- Bridge of a two-head dispensing machine; guides and drives both heads.
- Datum: beam's middle; x along, y rearward from the columns' front faces, z up from mid-height.
- Columns' inner faces at x ± 450, 104 mm deep. At each: M6 screws at y 40 and 94.5, z ± 42; 5 mm dowels at y 40, z ± 33.
- Two size 15 rails, 880 mm long, at z ± 22, seats at y 26, M3 every 40 mm.
- Two 56 mm square stepper motors, 56 mm long, at x ± 420, mounting face at y 46, shaft forward; idlers at x ± 18.
- Carriages run in front of the rails; their arms leave forward at z ± 38.75 to 42.25.
- On the web at z 0: carriages' end stops at x ± 43 and ± 395, each on an M4 countersunk screw from behind; M8 x 1 home switches at x ± 352.
- Rear cover: M4 screws at x ± 140 and ± 410, z ± 43.5.
- Cables rise at x 0, y 69.5 into two drag chains on top, held at x ± 49 and ± 61.
- Two heads of 160 N, at least 290 mm apart. Height limit 110 mm.
- Mill travel 1,000 mm; 120 a year.

Rails in front and motors behind call for two channels back to back, so I extrude that section in 6063, 104 x 100 mm, and saw it to 900 mm. This fits the mill, where both rail seats are cut in one set-up and come out parallel.

The flanges are 4.5 mm thick. Alone they give I = 2.1 million mm⁴, and two heads at their closest bend the beam about 0.03 mm. The section is open, so it resists twist less well; that needs measuring.

The web is 4 mm thick, which keeps the motors within the depth. Behind each rail it grows to 20 mm, enough for 7.5 mm of M3 thread. A shoulder 1.5 mm high beside each seat aligns the rail. The front mouth is 86 mm high and clears the carriage arms by 0.75 mm.

A 64 x 38 mm slot in the top lets the cables out. The ends have M6 threads and blind dowel holes in the solid parts of the section.

CAD program (CadQuery, mm):

```python
"""Beam, in the machine's coordinates: the brief's datum lies at x 0, y 452, z 538."""

import cadquery as cq

SIDES = (-1, 1)  # left and right station
UP = (0, 0, 1)
RIGHT = (1, 0, 0)
FRONT = (0, -1, 0)
REAR = (0, 1, 0)
PITCH = {3: 0.5, 4: 0.7, 5: 0.8, 6: 1}
CLEAR = {3: 3.4, 4: 4.5, 5: 5.5, 6: 6.6}
DOWEL_PRESS = -0.02
FRAME_DOWEL = (5, 12, 6.5)  # diameter, length and how deep it is pressed in
HALF_W = 450
COLUMN_Y = (452, 556)
BEAM_Z, BEAM_H, BEAM_WALL = 538, 100, 4.5
BEAM_TOP = BEAM_Z + BEAM_H / 2
BEAM_MOUTH = 86
BEAM_BOLTS = [(y, BEAM_Z + z) for y in (492, 546.5) for z in (-42, 42)]
BEAM_DOWELS = [(492, BEAM_Z + z) for z in (-33, 33)]
BACK_COVER_SCREWS = [(x, BEAM_Z + z) for x in (-410, -140, 140, 410) for z in (-43.5, 43.5)]
BEAM_SLOT = (64, 38)
RAIL_W, RAIL_PITCH = 15, 40
SHOULDER = (2, 1.5)  # reference edge beside a rail
NEMA23_SCREWS = 47.14
NEMA23_PILOT = 38.1
CHANNEL_FLOOR, PULLEY_WAY, IDLER_WAY = 4, 26, (31.5, 25)
ANCHOR_L = 42
TAKE_UP = (6, 2)  # a wheel slides in this far to pass the belt over its flange, and out to tension it
BUFFER_D = 10
SWITCH_BACK = 17  # from the anchor's middle at its stop
X_MOTOR, X_CENTRES, X_HOME, X_TRAVEL = 420, 402, 369, 300
X_MOTOR_Y = 498
X_SEAT_Y = 478
X_RAIL_Z = 22
X_RAIL_L = 880
CHAIN_Y = 521.5
CHAIN_START = 45
CHAIN_END_SCREWS = (4, 16)  # from an end bracket's free pin


def seat(at, way):
    """A place whose z axis points the given way."""
    return cq.Location(cq.Plane(origin=at, normal=way))


def grid(dx, dy, x=0, y=0):
    return [(x + i * dx / 2, y + j * dy / 2) for i in (-1, 1) for j in (-1, 1)]


def both(half):
    return -half, half


def mirrored(half):
    """A symmetric outline from its half."""
    return half + [(u, -v) for u, v in half[::-1]]


def turned(profile):
    """A solid of revolution about z from (diameter, z) corners."""
    return cq.Workplane("XZ").polyline([(d / 2, z) for d, z in profile]).close().revolve(360, (0, 0), (0, 1)).val()


def bored(points, face, steps):
    """Stepped holes under the points, on a face that looks the given way; steps: (diameter, depth) corners."""
    tool = turned([(0, 0), *[(d, -z) for d, z in steps], *([(0, -steps[-1][1])] if steps[-1][0] else [])])
    return cq.Compound.makeCompound([tool.moved(seat(p, face)) for p in points])


def drilled(points, face, d, depth):
    return bored(points, face, [(d, 0), (d, depth)])


def tapped(points, face, size, depth):
    """Blind thread over a core hole that goes three pitches deeper and ends in the drill's point."""
    core, end = round(size - PITCH[size], 1), depth + 3 * PITCH[size]
    return bored(points, face, [(size, 0), (size, depth), (core, depth), (core, end), (0, end + 0.18 * core)])


def countersunk(points, face, size, depth):
    head = 2.24 * size
    return bored(points, face, [(head, 0), (CLEAR[size], (head - CLEAR[size]) / 2), (CLEAR[size], depth)])


def window(at, face, size, radius, depth):
    """A pocket with round corners, under a point on a face that looks the given way."""
    outline = cq.Sketch().rect(*size).vertices().fillet(radius)
    return cq.Workplane(cq.Plane(origin=at, xDir=RIGHT, normal=face)).placeSketch(outline).extrude(-depth)


def rail_holes(length):
    count = int((length - 12) // RAIL_PITCH) + 1
    return [(k - (count - 1) / 2) * RAIL_PITCH for k in range(count)]


def buffer_places(stops):
    reach = (ANCHOR_L + BUFFER_D) / 2
    return stops[0] - reach, stops[1] + reach


def belt_drive_holes(body, side, centres, stops, switch, wall):
    """All that a belt drive needs in the beam; stops: the ends of travel of the anchor that ties the belt to its carriage."""

    def at(x, z=0):
        """A point on the channel's floor, x from the motor towards the idler."""
        return side * (X_MOTOR - x), X_MOTOR_Y, BEAM_Z + z

    pilot = NEMA23_PILOT + 0.1
    return (
        body.cut(bored([at(0)], REAR, [(pilot, 0), (pilot, 2), (PULLEY_WAY, 2), (PULLEY_WAY, wall)]))
        .cut(window(at(centres + (TAKE_UP[1] - TAKE_UP[0]) / 2), REAR, IDLER_WAY, 12, wall))
        .cut(tapped([at(*p) for p in grid(NEMA23_SCREWS, NEMA23_SCREWS)], REAR, 5, 8.5))
        .cut(tapped([at(centres, z) for z in both(NEMA23_SCREWS / 2)], REAR, 4, 7.5))
        .cut(countersunk([at(x) for x in buffer_places(stops)], REAR, 4, wall))
        .cut(drilled([at(switch)], REAR, 8, wall))
    )


X_STOPS = (X_MOTOR - X_HOME, X_MOTOR - X_HOME + X_TRAVEL)
X_SWITCH = X_STOPS[0] + SWITCH_BACK

(y0, y1), h, wall = COLUMN_Y, BEAM_H / 2, X_MOTOR_Y - CHANNEL_FLOOR
inside, rib = h - BEAM_WALL, (X_RAIL_Z - RAIL_W / 2, X_RAIL_Z + RAIL_W / 2)
front = [
    (wall, rib[0]),
    (X_SEAT_Y, rib[0]),
    (X_SEAT_Y, rib[1]),
    (X_SEAT_Y - SHOULDER[1], rib[1]),
    (X_SEAT_Y - SHOULDER[1], rib[1] + SHOULDER[0]),
    (486, rib[1] + SHOULDER[0]),
    (486, inside),
    (y0 + 3, inside),
    (y0 + 3, BEAM_MOUTH / 2),
    (y0, BEAM_MOUTH / 2),
]
rear = [(y1, 36.5), (541, 36.5), (541, inside), (X_MOTOR_Y, inside)]
outline = [(y, BEAM_Z + z) for y, z in mirrored(front + [(y0, h), (y1, h)] + rear)]
pin, pin_depth = FRAME_DOWEL[0] + DOWEL_PRESS, FRAME_DOWEL[2] + 1.5

beam = cq.Workplane("YZ").workplane(offset=-HALF_W).polyline(outline).close().extrude(2 * HALF_W)
for s in SIDES:
    beam = belt_drive_holes(beam, s, X_CENTRES, X_STOPS, X_SWITCH, CHANNEL_FLOOR)

rail_taps = [(x, X_SEAT_Y, BEAM_Z + z) for z in both(X_RAIL_Z) for x in rail_holes(X_RAIL_L)]
chain_screws = [(s * (CHAIN_START + x), CHAIN_Y, BEAM_TOP) for s in SIDES for x in CHAIN_END_SCREWS]
beam = (
    beam.cut(tapped(rail_taps, FRONT, 3, 7.5))
    .cut(tapped([(x, y1, z) for x, z in BACK_COVER_SCREWS], REAR, 4, 8))
    .cut(window((0, CHAIN_Y, BEAM_TOP), UP, BEAM_SLOT, 6, BEAM_WALL))
    .cut(drilled(chain_screws, UP, 3, BEAM_WALL))
)

dowel_hole = [(pin + 0.6, 0), (pin, 0.3), (pin, pin_depth), (0, pin_depth + 0.18 * pin)]
for s in SIDES:
    beam = beam.cut(tapped([(s * HALF_W, y, z) for y, z in BEAM_BOLTS], (s, 0, 0), 6, 13.5))
    beam = beam.cut(bored([(s * HALF_W, y, z) for y, z in BEAM_DOWELS], (s, 0, 0), dowel_hole))

result = beam
```
